The dust bin of a robot vacuum is lifted out by a folding half-ring handle, and this cap holds the handle's pivots down on the bin's cover. Datum: the cover's flat top, midway between the pivots. The handle's ring has an inner radius of 34 mm and folds flat to either side. Its pivot pins are 3.8 mm thick, lie 2.2 mm above the cover and reach inward to 28 mm from the middle. A ridge on the cover, 63.8 × 8.8 mm outside and 0.2 mm high, locates the cap from within.

The robot's lid can come down to 6.1 mm above the cover. A full bin weighs about 3 N; allow for a tug of 10 N. The cover is clear polycarbonate, and the cap is never taken off again. 50,000 a year.

One cap over both pivots does the work of two separate clips and leaves a smooth bar between them. It is a shallow tray turned upside down, 67 × 12 mm, so its ends stay at least 0.3 mm inside the handle's ring in every position. At 5.7 mm high it stays 0.4 mm below the lid at its lowest.

Each end wall has a slot 4 mm wide, open at the bottom. The cap drops over the handle's pins from above, and the cover then closes the slots. About 1.5 mm of wall remains over each pin. With 5 N at each end, the pin presses on the 1.5 mm wall with 5 / (3.8 × 1.5) = 0.9 MPa, which is little.

I mould it in clear polycarbonate because it is welded to a cover of the same material. Walls of 1.5 mm and a roof of 1.3 mm, all drafted one way, let it come out of a plain two-part mould.

The part in CadQuery (millimetres):

```python
"""Handle cap. The middle of the pivots, on the cover's flat top, lies at (0, 30, 76.9); z points up."""

import math
import cadquery as cq

DRAFT = 1  # degrees
BIN_TOP = 73
SQUEEZE = 0.3
COVER_SEAL_T = 2
COVER_Z, COVER_PLATE = BIN_TOP + COVER_SEAL_T * (1 - SQUEEZE), 2.5
HANDLE_Y, HANDLE_R, HANDLE_W, HANDLE_T, HANDLE_PIN = 30, 44, 10, 4, 3.8
HANDLE_LIFT, CAP_H = 0.2, 5.7  # gap between the cover's top and the handle's folded ring; height of the cap


def cap_outline(grow=0):
    return (
        cq.Sketch()
        .rect(2 * (HANDLE_R - HANDLE_W - 0.5 + grow), 12 + 2 * grow)
        .vertices()
        .fillet(3.5 + grow)
    )


HANDLE_Z = COVER_Z + COVER_PLATE + HANDLE_LIFT + HANDLE_T / 2

z = COVER_Z + COVER_PLATE
base = cq.Workplane("XY", origin=(0, HANDLE_Y, z))
body = base.placeSketch(cap_outline()).extrude(CAP_H, taper=DRAFT)
cavity = base.placeSketch(cap_outline(-1.5)).extrude(CAP_H - 1.3, taper=DRAFT)

# Pin slot: round at the top, widening slightly towards its open bottom
pin_r, mouth_r = HANDLE_PIN / 2 + 0.12, HANDLE_PIN / 2 + 0.2
mouth_z = z - 2
lean = math.asin((mouth_r - pin_r) / (HANDLE_Z - mouth_z))
pin_y, pin_z = pin_r * math.cos(lean), HANDLE_Z + pin_r * math.sin(lean)
mouth_y, mouth_edge_z = mouth_r * math.cos(lean), mouth_z + mouth_r * math.sin(lean)
slot = (
    cq.Workplane("YZ")
    .moveTo(HANDLE_Y + mouth_y, mouth_edge_z)
    .lineTo(HANDLE_Y + pin_y, pin_z)
    .threePointArc((HANDLE_Y, HANDLE_Z + pin_r), (HANDLE_Y - pin_y, pin_z))
    .lineTo(HANDLE_Y - mouth_y, mouth_edge_z)
    .close()
    .extrude(HANDLE_R, both=True)
)

result = body.cut(cavity).cut(slot)
```
